A brush roller under a pool cleaner needs a bearing at its outer end, which also fixes the roller to the chassis. All distances are from the outer face of the chassis wall, outward positive. The wall is about 2.6 mm thick and has a slot 23.1 mm wide, round at the top and open at the bottom. Two bosses, 19.5 mm either side of the axis, end at 5.7 mm and take 4 mm thread-forming screws. The roller's acetal journal is 16 mm across, from its flange at −6.3 mm to 11.7 mm; a wheel turns past at 12.2 mm. The journal runs at 110 rpm in water and grit, with up to 120 N across it if the brush jams. 80,000 are needed yearly.

The holder goes up into the slot together with the roller, so it is a closed bush with two ears, and not a split bearing. Acetal was chosen for it because it slides well when only water wets it. But the journal is acetal too, and acetal wears fast on itself. Before it is made, the holder's material must change to PBT, which runs well on acetal and hardly swells in water.

The bore has 0.3 mm of play on the journal, to let grit through, and opens toward the roller with a lead-in. It is 17 mm long, from just outside the roller's flange to 1 mm short of the wheel. At 120 N the pressure is 120 / (16 × 17) = 0.4 MPa, which is low.

The barrel is about 22.6 mm across where it lies in the 23.1 mm slot, so it enters freely. The ears are 2.5 mm thick and rest on the bosses; their 4.5 mm holes leave the screws some room. The mould parts at the ears, and the barrel tapers both ways from there.

The model, in CadQuery:

```python
"""Roller holder. z runs outward from the cleaner's middle plane; the outer face of the chassis wall lies at z = 152.3."""

import math
import cadquery as cq


def tan(degrees):
    return math.tan(math.radians(degrees))


WALL, DRAFT, RIB_DRAFT = 2.5, 1, 0.6
CLEAR = 4.5
RUNNING = 0.3  # wet plastic bearings pass grit
JOURNAL_D = 16
BEARING_IN = 146.5
BEARING_OUT = 163.5
SEAT_D, HOLDER_EARS, HOLDER_SEAT = 23, 19.5, 158


def turned(profile):
    """A profile of (radius, z) revolved about the z axis."""
    return cq.Workplane("XZ").polyline(profile).close().revolve(360, (0, 0, 0), (0, 1, 0))


def peg(z0, z1, d, draft=RIB_DRAFT):
    """A round boss from z0, where it is d across, to z1."""
    return turned([(0, z0), (d / 2, z0), (d / 2 - abs(z1 - z0) * tan(draft), z1), (0, z1)])


def journal_bore():
    r = (JOURNAL_D + RUNNING) / 2
    return turned([(0, BEARING_IN - 1), (r + 0.8, BEARING_IN - 1), (r + 0.8, BEARING_IN), (r + 0.2, BEARING_IN + 0.6), (r, BEARING_OUT + 1),
                   (0, BEARING_OUT + 1)])


ears = (
    cq.Workplane("XY", origin=(0, 0, HOLDER_SEAT))
    .placeSketch(cq.Sketch().rect(2 * HOLDER_EARS + 11, 12).vertices().fillet(5))
    .extrude(WALL, taper=DRAFT)
)
screw_holes = (
    cq.Workplane("XY", origin=(0, 0, HOLDER_SEAT - 1))
    .pushPoints([(-HOLDER_EARS, 0), (HOLDER_EARS, 0)])
    .circle(CLEAR / 2)
    .extrude(5)
)

holder = (
    peg(HOLDER_SEAT + 1, BEARING_IN, SEAT_D - 0.2)
    .union(peg(HOLDER_SEAT, BEARING_OUT, SEAT_D + 0.6))
    .union(ears)
    .cut(journal_bore())
    .cut(screw_holes)
)

result = holder
```
